A right-angle gearmotor turns its customer's 25 mm shaft, with an 8 mm key to DIN 6885, through this 118 mm long hollow output shaft. Measured from its middle, two bearings of 40 mm bore sit at 29 to 44 mm on each side, and 40 mm lip seals run outside them, up to 56 mm. A crown wheel with a 42 mm bore occupies 0 to 24 mm on one side; it is pressed on and driven by a 12 × 8 × 22 mm key, and a loose spacer fills the gap to the bearing. Inside the bore on that same side, a 12 mm thick keyed disc for pulling the unit off is held between two 25 mm retaining rings, from 34 to 46 mm. The shaft carries 175 Nm, reversing, and 2,500 N across its far end, in oil. We need 2,000 a year.

Seats, seal tracks and bore must all run true, so the shaft is turned from C45 bar and ground. The keyway is broached, and only the seal tracks are induction-hardened.

A 48 mm collar locates the crown wheel on one face and a bearing on the other. The wheel's seat is 42.04 mm over the first 17 mm; beyond it a 41.95 mm pilot centres the wheel before the press fit grips. The seal tracks are 39.9 mm, so the bearings pass over them without scratching.

The press fit would squeeze the bore, which is therefore relieved from 25.01 to 25.3 mm under the wheel. The wheel's key seat reaches in to a radius of 16 mm and the bore's keyway out to 15.8 mm. They lie on opposite sides, because in line they would leave 0.2 mm. Plain torsion of the 40 / 25.3 mm tube at 175 Nm is about 17 MPa, before the effect of the keyways.

CAD program (FreeCAD, mm):

```python
"""Hollow shaft."""

import math
import FreeCAD as App
import Part
from FreeCAD import Vector

TIGHT_WIDE = 0.04
BEARING_FIT = 0.012
CHAMFER = 0.5
SHAFT_D, SHAFT_END, BORE_D, KEYWAY_W, KEYWAY_TO = 40, 59, 25, 8, 15.8
COLLAR_D, CROWN_SEAT_D, CROWN_PRESS_L, CROWN_PILOT_PLAY = 48, 42, 17, 0.05
TRACK_UNDER, OUT_TRACK_Y = 0.1, 45  # each seal's track is h11, so that the bearing passes over it without touching
BORE_OVER, BORE_RELIEF, RELIEF_Y = 0.01, 0.3, (-7, 24)  # the bore is ground to the middle of H7, and relieved where the crown wheel squeezes it
OUT_BEARING_Y = 29
CROWN_KEY = (12, 8, 22)
CROWN_KEY_DEEP = 5
KEY_NOSE = 1
DISC_Y = 34
DISC_T = 12
RING_25 = (25, 26.2, 1.2, 1.3, 2.7)
CROWN_HUB_L = 24


def half_section(points):
    """The face of a round piece's half section, from (radius, z) points."""
    corners = [Vector(r, 0, z) for r, z in points]
    return Part.Face(Part.makePolygon(corners + corners[:1]))


def stepped(start, steps, bore=False, chamfer=CHAMFER):
    """The (radius, z) outline of diameters in a row, each given as (diameter, where it ends), with every free edge chamfered; a low step is a ramp."""
    inward = 1 if bore else -1
    points = []
    for k, (d, end) in enumerate(steps):
        r = d / 2
        shoulders = [(steps[n][0] - d) * inward / 2 if 0 <= n < len(steps) else chamfer for n in (k - 1, k + 1)]
        before, after = [high if high < chamfer + 0.2 else chamfer for high in shoulders]
        points += [(r + inward * before, start), (r, start + max(before, chamfer))] if before > 0 else [(r, start)]
        points += [(r, end - max(after, chamfer)), (r + inward * after, end)] if after > 0 else [(r, end)]
        start = end
    return [p for k, p in enumerate(points) if k == 0 or math.dist(p, points[k - 1]) > 1e-6]


OUT_TRACK, OUT_SEAT = SHAFT_D - TRACK_UNDER, SHAFT_D + BEARING_FIT
HOLLOW_STEPS = [(OUT_TRACK, -OUT_TRACK_Y), (OUT_SEAT, -OUT_BEARING_Y), (COLLAR_D, 0), (CROWN_SEAT_D + TIGHT_WIDE, CROWN_PRESS_L), (CROWN_SEAT_D - CROWN_PILOT_PLAY, CROWN_HUB_L - 0.5),
                (OUT_SEAT, OUT_TRACK_Y), (OUT_TRACK, SHAFT_END)]
HOLLOW_OUTSIDE = stepped(-SHAFT_END, HOLLOW_STEPS, chamfer=1)
HOLLOW_BORE = [(BORE_D + BORE_OVER, RELIEF_Y[0]), (BORE_D + BORE_RELIEF, RELIEF_Y[1]), (BORE_D + BORE_OVER, SHAFT_END)]
HOLLOW_INSIDE = stepped(-SHAFT_END, HOLLOW_BORE, True)
DISC_GROOVES = [(DISC_Y - RING_25[2], DISC_Y - RING_25[2] + RING_25[3]), (DISC_Y + DISC_T + RING_25[2] - RING_25[3], DISC_Y + DISC_T + RING_25[2])]
CROWN_KEY_TO = CROWN_HUB_L - 0.2  # the spacer shuts the key in
CROWN_KEY_Y = (CROWN_KEY_TO - CROWN_KEY[2] + CROWN_KEY[0] / 2, CROWN_KEY_TO - KEY_NOSE)  # the middles of its seat's round ends

shaft = half_section(HOLLOW_OUTSIDE + HOLLOW_INSIDE[::-1]).revolve(Vector(0, 0, 0), Vector(0, 0, 1), 360)
for start, end in DISC_GROOVES:
    shaft = shaft.cut(Part.makeCylinder(RING_25[1] / 2, end - start, Vector(0, 0, start)))
shaft = shaft.cut(Part.makeBox(KEYWAY_TO, KEYWAY_W, 2 * SHAFT_END, Vector(0, -KEYWAY_W / 2, -SHAFT_END)))

x = CROWN_KEY_DEEP - CROWN_SEAT_D / 2
r = CROWN_KEY[0] / 2
low, high = CROWN_KEY_Y
seat = Part.Wire([
    Part.LineSegment(Vector(x, r, low), Vector(x, r, high)).toShape(),
    Part.Arc(Vector(x, r, high), Vector(x, 0, high + r), Vector(x, -r, high)).toShape(),
    Part.LineSegment(Vector(x, -r, high), Vector(x, -r, low)).toShape(),
    Part.Arc(Vector(x, -r, low), Vector(x, 0, low - r), Vector(x, r, low)).toShape(),
])
shaft = shaft.cut(Part.Face(seat).extrude(Vector(-CROWN_KEY[1], 0, 0)))

result = shaft.removeSplitter()
Part.show(result)
```
